Small water cylinders in a toy need their open end closed, so that the piston cannot come out and the rod is guided. The closure must go on after the piston is in, by hand, round a rod whose head is too big to thread through. Measured from the mouth, the barrel is 11.9 mm thick and has two opposite lugs, 5 mm wide and 1.3 mm high, from 1.4 to 3.6 mm back.

The rod is cross-shaped, 5.6 mm over its ribs, which are 1.6 mm thick. It slides up to 24 mm. The piston behind it is 9.1 mm across and may strike the closure with 71 N. The toy has three such cylinders, and we make 60,000 toys a year. They get wet.

Since nothing can be threaded over the rod's head, the collar splits along its axis. I make both halves the same: each has a hook on one side and an eye on the other, so one mould shape does and a child cannot mix them up.

Acetal suits a part that both snaps and slides. The hook is 0.9 mm thick and springs from 1.8 mm above the seam, which gives it 5.55 mm of length. Bending it by its 0.45 mm barb strains it by 1.5 x 0.9 x 0.45 / 5.55² = 2%.

A 1.5 mm end plate stops the piston, and a cross-shaped opening with 0.25 mm of play guides the rod and keeps it from turning. The 71 N goes from the ring into the barrel's lugs through a window in each half: 71 / (2 x 5 x 1.2) = 5.9 MPa.

The model, in OpenSCAD:

```openscad
/* Slave collar. */

$fn = 96;

WALL = 1.5;
DRAFT = 1.0; // degrees: outer walls
RIB_DRAFT = 0.75; // ribs and bosses
PLAY = 0.25; // a running pin is this much smaller than its hole
LEAD = 0.3; // lead-in chamfers
// snap hooks: a ramp of 20 degrees lets a thumb seat them, the play behind a barb lets it always latch
BARB = 0.45;
BARB_LAND = 0.4;
RAMP = 20;
CATCH_PLAY = 0.15;
SLAVE_BORE = 9.5;
BARREL_WALL = 1.2;
ROD_SIZE = 5.6;
ROD_WEB = 1.6;
COLLAR_LONG = 6;
COLLAR_WALL = 1.2;
LUG = [-3.6, -1.4, 2.5];
COLLAR_EAR_AT = -1.8;
COLLAR_EAR_HIGH = 3.6;
COLLAR_HOOK = 4;
COLLAR_TAB = [2.5, 5];
COLLAR_HOOK_THICK = 0.9;
COLLAR_HOOK_ROOT = 1.8; // the hook springs from above the seam
COLLAR_HOOK_GAP = 1;

eps = 0.01;

// Inside and outside of the ring, and the face of the hook.
inner = SLAVE_BORE / 2 + BARREL_WALL + 0.1;
outer = inner + COLLAR_WALL;
face = outer + COLLAR_HOOK_GAP + COLLAR_HOOK_THICK;

rear = COLLAR_EAR_AT - COLLAR_HOOK / 2;
front = COLLAR_EAR_AT + COLLAR_HOOK / 2;
long = COLLAR_HOOK_ROOT + COLLAR_EAR_HIGH + CATCH_PLAY;

// How far a drafted wall leans in over its height.
function lean(height, angle = DRAFT) = abs(height) * tan(angle);

// The length of a lead-in that rises so far.
function ramp(rise) = rise / tan(RAMP);

// For round features along a piece's X
module along() rotate([90, 0, 90]) children();

// and along its Y
module upright() rotate([-90, 0, 0]) children();

// A rectangle extruded from one level to another, narrowing by the draft on its way.
module prism(x0, x1, y0, y1, start, end, angle = DRAFT) {
    size = [x1 - x0, y1 - y0];
    by = lean(end - start, angle);
    translate([(x0 + x1) / 2, (y0 + y1) / 2, start])
        linear_extrude(height = end - start, scale = [1 - 2 * by / size[0], 1 - 2 * by / size[1]])
            square(size, center = true);
}

// An arm along Y. Its barb stands out beyond X = 0, square toward the root and ramped toward the tip.
module snap_hook(thick, long, wide, barb = BARB, angle = RIB_DRAFT) {
    nose = LEAD / 3;
    tilt = lean(long, angle);
    tip = long + BARB_LAND + ramp(barb + nose);
    intersection() {
        translate([0, 0, -wide / 2 - eps])
            linear_extrude(height = wide + 2 * eps)
                polygon([
                    [-thick - tilt, -eps], [-tilt, -eps], [0, long], [barb, long],
                    [barb, long + BARB_LAND], [-nose, tip], [nose - thick, tip], [-thick, long]
                ]);
        upright() prism(-2 * thick, 2 * thick, -wide / 2, wide / 2, -eps, tip + eps, angle);
    }
}

module cross(size, web) {
    square([size, web], center = true);
    square([web, size], center = true);
}

// The upper half of the ring, closed at its front
module ring() {
    r = 0.5;
    slope = atan(0.1 / outer);
    sweep = 90 - slope;
    centre = [outer - r, WALL - r * tan(sweep / 2)];
    along() rotate([0, 0, -90]) rotate_extrude(angle = 180)
        polygon(concat(
            [[0, -COLLAR_LONG], [outer, -COLLAR_LONG + 0.1]],
            [for (k = [0:16]) centre + r * [cos(sweep * k / 16), sin(sweep * k / 16)]],
            [[0, WALL + 0.1]]
        ));
}

module tab() {
    end = -COLLAR_LONG - COLLAR_TAB[0];
    intersection() {
        along() translate([0, 0, end]) cylinder(r = outer - 0.05, h = 1 - COLLAR_LONG - end);
        translate([-2 * COLLAR_LONG, 0, -COLLAR_TAB[1] / 2])
            cube([2 * COLLAR_LONG, outer, COLLAR_TAB[1]]);
    }
}

module ear() {
    r = 1;
    upright() difference() {
        hull()
            for (x = [rear - COLLAR_WALL + r, front + COLLAR_WALL - r],
                 y = [inner - 1 + r, face + COLLAR_WALL - r])
                translate([x, y, 0])
                    cylinder(r1 = r, r2 = r - lean(COLLAR_EAR_HIGH), h = COLLAR_EAR_HIGH);
        // eye
        prism(rear - 0.1, front + 0.1, inner - 1.5, face + 0.05, -eps, COLLAR_EAR_HIGH + eps, -RIB_DRAFT);
    }
}

module hook() {
    upright()
        prism(rear, front, lean(long, RIB_DRAFT) - face, 1 - inner, COLLAR_HOOK_ROOT, COLLAR_EAR_HIGH);
    // points along -Y, with its barb toward +Z
    translate([COLLAR_EAR_AT, COLLAR_HOOK_ROOT, face]) rotate([180, -90, 0])
        snap_hook(COLLAR_HOOK_THICK, long, COLLAR_HOOK);
}

difference() {
    union() {
        ear();
        ring();
        tab();
        hook();
    }
    along() translate([0, 0, -2 * COLLAR_LONG])
        cylinder(r = inner, h = 2 * COLLAR_LONG + 0.05);
    along() linear_extrude(height = WALL + 1)
        cross(ROD_SIZE + PLAY, ROD_WEB + PLAY);
    // window for the barrel's lug
    translate([LUG[0] - 0.15, 0, -LUG[2] - 0.15])
        cube([LUG[1] - LUG[0] + 0.3, outer + 1, 2 * LUG[2] + 0.3]);
}
```
